A round floor robot is too light at the front. Without this part it weighs 3.0 kg with its water tank full, and its centre of mass is only about 1.5 mm ahead of the wheel axle. We want at least 8 mm, so that it never sits back on its tail.

Datum: floor under the robot's centre, which is also the axle's line; y is negative toward the front.

The part stands on two posts, 6.4 across and cored 2.3, at x ±18, y -123, with tops at z 38. Round it are sensor ears at y -131.3, two ribs of the upper shell at x ±33 from y -113.5, a circuit board from y -106, two towers at x ±53.8, magnet seats above at z 64.8, and the head of the caster's screw below, with its top at z 36.5. It must not shift or rattle when the robot bumps into things. The air can be damp. One per robot, 100,000 robots a year.

The further forward the mass, the less of it is needed. At 123 mm ahead, 0.2 kg gives (3.0 x 1.5 + 0.2 x 123) / 3.2 = 9 mm.

Steel fits that into the gap between sensor ears and ribs. A bright square bar of 16 mm, 100 long, weighs 25.3 cm³ x 7.85 = 199 g. It lies 0.3 mm behind the ears, 1.5 mm ahead of the ribs, 1.5 mm above the caster's screw and 3.8 mm inside the towers, and its top at z 54 is nearly 11 mm below the magnet seats. In plastic the same mass would need about seven times the volume.

The bar is sawn to length and keeps its drawn faces, so nothing is milled. Two 3.5 mm holes, 36 apart, are drilled through in a jig. Long 2.9 mm screws pass through them into the posts and clamp the bar down. The holes leave 0.3 mm of play round the screws, as much as the gap to the ears, so the bar is pushed back from the ears while the screws are tightened. Tumbling takes off the burrs, and 8 µm of zinc keeps rust away in damp air.

The model, in FreeCAD:

```python
"""Counterweight. The origin is the middle of its underside, which lies at x 0, y -123, z 38 from the brief's datum; the axes point the same way."""

import FreeCAD as App
import Part
from FreeCAD import Vector

COUNTERWEIGHT = (100, 16)
COUNTERWEIGHT_Y = -123
COUNTERWEIGHT_SCREWS = [(x, COUNTERWEIGHT_Y) for x in (-18, 18)]


def holes(d, centres, z0, z1):
    return [Part.makeCylinder(d / 2, z1 - z0, Vector(x, y, z0)) for x, y in centres]


length, square = COUNTERWEIGHT
bar = Part.makeBox(length, square, square, Vector(-length / 2, -square / 2, 0))
bar = bar.cut(holes(3.5, [(x, 0) for x, _ in COUNTERWEIGHT_SCREWS], 0, square))

result = bar
Part.show(result)
```
